The removable back of a cleaning robot needs something to screw to near its lower edge. This part stands on a deck whose top face is the datum, with two M5 threads 286 mm behind the machine's axis and 40 mm to either side of the middle. The cover's inner face lies about 327 mm behind the axis on the middle line and curves to a radius of about 330 mm; that is at the height of the screws, and the face leans about 7° toward the axis as it rises. Its two M5 screws enter square to that face, 25 mm above the deck and about 86 mm from the middle. Someone may push or pull the cover with 70 N, and it comes off at every service. The place is dry and indoors; 50 parts a year.

Two screws go down into the deck and two come in from behind, so the part is a flat foot with two upright blocks. One printed piece holds all four places in register and follows the curved cover, without a tool. Nothing is glued to it, so it need not match the cover's plastic, and I choose PETG.

The foot is 204 mm wide and 7 mm thick, with 5.5 mm holes. The blocks are 34 mm wide and 40 mm high. They are about 20 mm deep at the screws, which leaves plastic behind the 6 mm holes for M5 inserts. Metal threads are there because the cover is often removed. A pull of 70 N midway between the screws puts 35 N on each insert. At the cover's side edge, 144 mm from the middle, it puts 70 × (144 + 86) / 172 = 94 N on the nearer one. Over the 151 mm² of plastic round an insert 6 mm across and 8 mm long that is 0.6 MPa, which is little for PETG. Between the blocks the foot stays low, which saves material and printing time.

The model, in CadQuery:

```python
"""Lower back rail. Heights count from the floor, so the deck's top face lies at z = 265; x points to the back from the machine's axis."""

import math
import cadquery as cq

SKIN = [(230, -339, 338, 338, 0), (450, -337, 309, 321, 1), (650, -333, 276, 302, 3), (780, -327, 257, 284, 5), (860, -317, 246, 262, 5),
        (940, -286, 218, 217, 6), (1000, -238, 170, 167, 5), (1050, -174, 96, 107, 3), (1080, -103, 20, 44, 2)]
WALL = 4
BOND = 0.2
INSIDE = WALL + BOND  # depth of the rail's rear face under the cover's outer face: 0.2 mm clear of the inner one
BACK_SCREWS = [(290, 15), (728, 17)]
DECK_T = 5
DECK_Z = 260
DECK_TOP = DECK_Z + DECK_T
BACK_FOOT, BACK_BLOCK_W = (286, 40), 204
LUG_HIGH = 40
LUG_FOOT = 7
CLEAR = {3: 3.4, 4: 4.5, 5: 5.5, 6: 6.6, 8: 9}
SIDES = (-1, 1)


def skin_curves():
    run = [0]
    for a, b in zip(SKIN, SKIN[1:]):
        run.append(run[-1] + math.hypot(b[0] - a[0], b[3] - a[3]))
    return [cq.Edge.makeSpline([cq.Vector(*row[k:k + 3]) for row in SKIN], parameters=[s / run[-1] for s in run]) for k in (0, 2)]


SKIN_CURVES = skin_curves()


def skin_point(t, degrees):
    """t runs from the lowest section (0) to the highest (1), the angle from the back round by +y."""
    (z, front, back), (_, half, full) = (curve.positionAt(t, mode="parameter").toTuple() for curve in SKIN_CURVES)
    a = math.radians(degrees)
    swell = 1 + full / 200 * math.sin(2 * a) ** 2 * (1 + math.cos(a))
    return cq.Vector((front + back) / 2 + swell * (back - front) / 2 * math.cos(a), swell * half * math.sin(a), z)


def skin_normal(t, degrees):
    around = skin_point(t, degrees + 0.1) - skin_point(t, degrees - 0.1)
    up = skin_point(min(t + 0.001, 1), degrees) - skin_point(max(t - 0.001, 0), degrees)
    return around.cross(up).normalized()


def climb(below):
    """The t at which the skin stops being below something."""
    low, high = 0, 1
    while high - low > 1e-10:
        t = (low + high) / 2
        low, high = (t, high) if below(t) else (low, t)
    return low


def on_skin(z, degrees, depth=0):
    """A place on the skin, its z axis pointing out."""
    t = climb(lambda t: skin_point(t, 0).z < z)
    out = skin_normal(t, degrees)
    return cq.Plane(origin=skin_point(t, degrees) - out * depth, xDir=cq.Vector(0, 0, 1).cross(out), normal=out)


def under_skin(t, degrees, depth):
    return skin_point(t, degrees) - skin_normal(t, degrees) * depth


def levelled(ring):
    return [cq.Vector(p.x, p.y, ring[0].z) for p in ring]


def lofted(rings):
    return cq.Solid.makeLoft([
        cq.Wire.assembleEdges([cq.Edge.makeSpline(ring, periodic=True, parameters=list(range(len(ring) + 1)))])
        for ring in rings
    ])


def skin(depth, sections=24, points=32):
    """The solid body that lies so deep under the outer face."""
    rings = [[under_skin(k / (sections - 1), 360 * j / points, depth) for j in range(points)] for k in range(sections)]
    return lofted([levelled(rings[0]), *rings[1:-1], levelled(rings[-1])])


def about(width):
    return -width / 2, width / 2


def back_inserts(row):
    z, degrees = BACK_SCREWS[row]
    return [on_skin(z, s * degrees, INSIDE + 0.1) for s in SIDES]


BACK_FOOT_HOLES = [(BACK_FOOT[0], s * BACK_FOOT[1]) for s in SIDES]

# foot with its screw holes, then the two lugs
part = (
    cq.Workplane("XY", origin=(0, 0, DECK_TOP))
    .moveTo(BACK_FOOT[0] - 10, 0)
    .rect(400 - (BACK_FOOT[0] - 10), BACK_BLOCK_W, centered=(False, True))
    .pushPoints(BACK_FOOT_HOLES)
    .circle(CLEAR[5] / 2)
    .extrude(LUG_FOOT)
    .pushPoints([(BACK_FOOT[0] + 10, y) for y in about(BACK_BLOCK_W - 34)])
    .rect(400 - (BACK_FOOT[0] + 10), 34, centered=(False, True))
    .extrude(LUG_HIGH)
)

# insert holes, square to the skin
for plane in back_inserts(0):
    part = part.cut(cq.Workplane(plane).workplane(offset=-10).circle(6 / 2).extrude(12))

result = part.intersect(cq.Workplane(obj=skin(INSIDE)))
```
